Cool a 2 W video processor on the underside of a drone's circuit board. Datum: the board's underside at the processor's centre, with x across, y aft and depth downward, in mm.

- The processor is 11 x 11 and 1.2 deep. A soft pad, 1 mm thick when free, goes under it and wants 20% squeeze.
- Three 1.4 x 5 mm screws at (-13.5, -14), (13.5, -14) and (-13.5, 14) pass through the 0.8 mm board into plastic posts.
- The board is 32 wide. Sockets begin at y = -18 and a sensor at y = 19.
- The cover's inner floor is 6.25 deep.
- Air moves fore and aft, at up to 40 °C.
- The aircraft is short of grams: stay under 6 g.
- 50,000 are needed each year.

With air moving one way and a constant section, an extruded profile in 6063-T6 suits. It is sawn to 35 mm, drilled for the three screws and anodised black.

The web's top lies 2.0 mm below the board. Less the 1.2 mm processor, that leaves 0.8 mm for the pad, which is the 20% squeeze. Two feet rest on the board's edges and set this gap without shims. They are 1.3 mm thick, so the screws still enter the posts by 2.9 mm.

Nine fins, 0.85 mm thick and 2 mm apart, end 0.3 mm above the cover. The outer two rise to the feet. The fins and web have about 29 cm² in the air, so at 20 W/m²K the sink runs 2 / (20 × 0.0029) = 34 K above the air. The section is 56 mm², which over 35 mm makes 5.3 g.

CAD program (build123d, mm):

```python
"""Heat sink. Its fins run fore and aft, with the air. The brief's datum lies at (0, 66, 15.2) here, and z points up."""

from math import radians, tan
from build123d import *

DRAFT = 0.8
SCREW_CLEAR = 1.6
SINK_SCREWS = [(-13.5, 52), (13.5, 52), (-13.5, 80)]
MAIN_Z = 15.2
PROCESSOR_H = 1.2
PAD_T = 1
PAD_SQUEEZE = 0.2
SINK_HALF, SINK_ENDS, SINK_FOOT, FIN_T, FIN_TIP, FIN_PITCH, FINS = 15.2, (49.5, 84.5), 1.3, 0.85, 9.25, 2.85, 9
SINK_SEAT = MAIN_Z - SINK_FOOT  # under the screws' heads
SINK_TOP = MAIN_Z - PROCESSOR_H - PAD_T + PAD_SQUEEZE
SINK_WEB = (FINS - 1) / 2 * FIN_PITCH - FIN_T / 2
ADD = Mode.ADD
CUT = Mode.SUBTRACT
TOOL = Mode.PRIVATE


def slope(angle):
    return tan(radians(angle))


def outline(*corners):
    """A polygon through (u, v), or (u, v, corner radius)."""
    clockwise = sum(a[0] * b[1] - a[1] * b[0] for a, b in zip(corners, corners[1:] + corners[:1])) < 0
    face = Face(Wire.make_polygon([corner[:2] for corner in (corners[::-1] if clockwise else corners)]))
    for u, v, radius in (corner for corner in corners if len(corner) == 3 and corner[2]):
        face = face.fillet_2d(radius, [face.vertices().sort_by_distance((u, v, 0))[0]])
    return face


def level(axis, at):
    """The sketch plane square to an axis: u, v are x, y for "z"; x, z for "y"; y, z for "x"."""
    return {"z": Plane.XY.offset(at), "y": Plane.XZ.offset(-at), "x": Plane.YZ.offset(at)}[axis]


def pad(sketch, start, end, axis="z", draft=0.0, mode=ADD, place=Location()):
    """Extrudes a sketch along an axis; with draft it narrows toward the end."""
    solid = extrude(sketch, abs(end - start), taper=draft, mode=TOOL).solid()
    solid = place * level(axis, start).location * (solid.mirror(Plane.XY) if (end > start) == (axis == "y") else solid)
    return solid if mode == TOOL else add(solid, mode=mode)


def post(d, points, start, end, axis="z", draft=DRAFT, mode=ADD, place=Location()):
    """Round bosses that narrow toward their end."""
    plane, length = level(axis, start), abs(end - start)
    way = plane.z_dir * (-1 if (end > start) == (axis == "y") else 1)
    planes = [Plane(plane.from_local_coords(point), x_dir=plane.x_dir, z_dir=way) for point in points]
    solids = [place * (Solid.make_cone(d / 2, d / 2 - length * slope(draft), length, at) if draft else Solid.make_cylinder(d / 2, length, at)) for at in planes]
    return solids if mode == TOOL else add(solids, mode=mode)


def holes(d, points, start, end, axis="z", draft=0.0, place=Location()):
    post(d, points, start, end, axis, draft, CUT, place)


def sink_section():
    """As (x, z). The outer fins rise to the feet, which lie on the board's edges."""
    under, outer = SINK_TOP - FIN_T, SINK_WEB + FIN_T
    foot = [(SINK_WEB, under), (SINK_WEB, FIN_TIP), (outer, FIN_TIP), (outer, SINK_SEAT), (SINK_HALF, SINK_SEAT), (SINK_HALF, MAIN_Z), (SINK_WEB, MAIN_Z), (SINK_WEB, SINK_TOP)]
    corners = foot + [(-x, z) for x, z in reversed(foot)]
    for k in range(1, FINS - 1):
        x = (k - (FINS - 1) / 2) * FIN_PITCH
        corners += [(x - FIN_T / 2, under), (x - FIN_T / 2, FIN_TIP), (x + FIN_T / 2, FIN_TIP), (x + FIN_T / 2, under)]
    return corners


with BuildPart() as part:
    pad(outline(*sink_section()), *SINK_ENDS, "y")
    holes(SCREW_CLEAR, SINK_SCREWS, SINK_SEAT, MAIN_Z)

result = part.part
```
